Each side frame of a pallet shuttle has two parallel walls that hold four round bearing cartridges; this is the wall nearer the middle, and the same piece must serve left and right. Measured from its mid-length (y) and the rail's running surface (z), cartridges of 71.95 mm diameter pass through at y ±320, z 62.5 and y ±240, z 75, the wheel ones pressing down with 7.7 kN; cross members enter with tongues 6.35 thick and 40 high at y ±93.2, z 90, and a 15 mm cable sleeve passes at y 160, z 86 on one side of the machine and y −160 on the other as the piece is turned. The wall stands on a floor at z 12.4 between end panels at y ±385.2 and carries a cover at z 169.1; 300 are needed a year.

The cartridges decide this wall. Two neighbouring bores of 72 lie 81 apart, which leaves a web of 9 between them. With 6.35 mm plate a wheel seat sees 7,700 / (72 × 6.35) = 17 MPa, low for S355, so nothing thicker is needed.

The blank is laser-cut, 770.5 long and 156.7 high, and fills the space between floor, panels and cover. Its four seats are cut with stock. They are bored to 72 only when the whole chassis is welded, in line with the other wall, because welding would pull finished holes out of line.

The slots for the tongues are 0.2 larger than the tongues each way, so the cross members locate the wall before welding. A sleeve hole at both y +160 and −160 makes the piece symmetrical, and one drawing serves both sides.

The model, in FreeCAD:

```python
"""Inner wall. Lies flat: x along the lane, y up from the rail, +z outward.

The four seats are drawn as bored after welding, at 72; the laser cuts them at 68, which leaves 2 all round.
"""

import FreeCAD as App
import Part
from FreeCAD import Vector

T_COVER = 1.9
T_PANEL = 4.76
T_WALL = 6.35
T_FLOOR = 7.94
FACE_Y = 390
INSIDE_Y = FACE_Y - T_PANEL
FLOOR_Z = 4.5
DECK_Z = FLOOR_Z + T_FLOOR
MEMBER_Y, TONGUE_H, TONGUE_Z, TONGUE_PLAY = 90, 40, 90, 0.2
COVER_TOP = 171
WALL_TOP = COVER_TOP - T_COVER
WHEEL_D = 125
WHEEL_Y = 320
AXLE_Z = WHEEL_D / 2
CRANK_Y = 240
CRANK_Z = 75
CARTRIDGE_D = 72
RAIL_SENSOR_Y = 160
RAIL_LEAD_Z = 86
LEAD_SLEEVE_D = 15
SIDES = (-1, 1)
SHAFT_LINES = [(-WHEEL_Y, AXLE_Z), (WHEEL_Y, AXLE_Z), (-CRANK_Y, CRANK_Z), (CRANK_Y, CRANK_Z)]
LEAD_HOLES = [(e * RAIL_SENSOR_Y, RAIL_LEAD_Z) for e in SIDES]  # two, so that a piece serves either side

wall = Part.makeBox(2 * INSIDE_Y, WALL_TOP - DECK_Z, T_WALL, Vector(-INSIDE_Y, DECK_Z, 0))

cuts = []
slot_w = T_WALL + TONGUE_PLAY
slot_h = TONGUE_H + TONGUE_PLAY
for e in SIDES:
    x = e * (MEMBER_Y + T_WALL / 2)
    cuts.append(Part.makeBox(slot_w, slot_h, T_WALL + 2, Vector(x - slot_w / 2, TONGUE_Z - slot_h / 2, -1)))
for x, y in LEAD_HOLES:
    cuts.append(Part.makeCylinder(LEAD_SLEEVE_D / 2, T_WALL + 2, Vector(x, y, -1)))
for x, y in SHAFT_LINES:
    cuts.append(Part.makeCylinder(CARTRIDGE_D / 2, T_WALL + 2, Vector(x, y, -1)))
wall = wall.cut(cuts)

result = wall
Part.show(result)
```
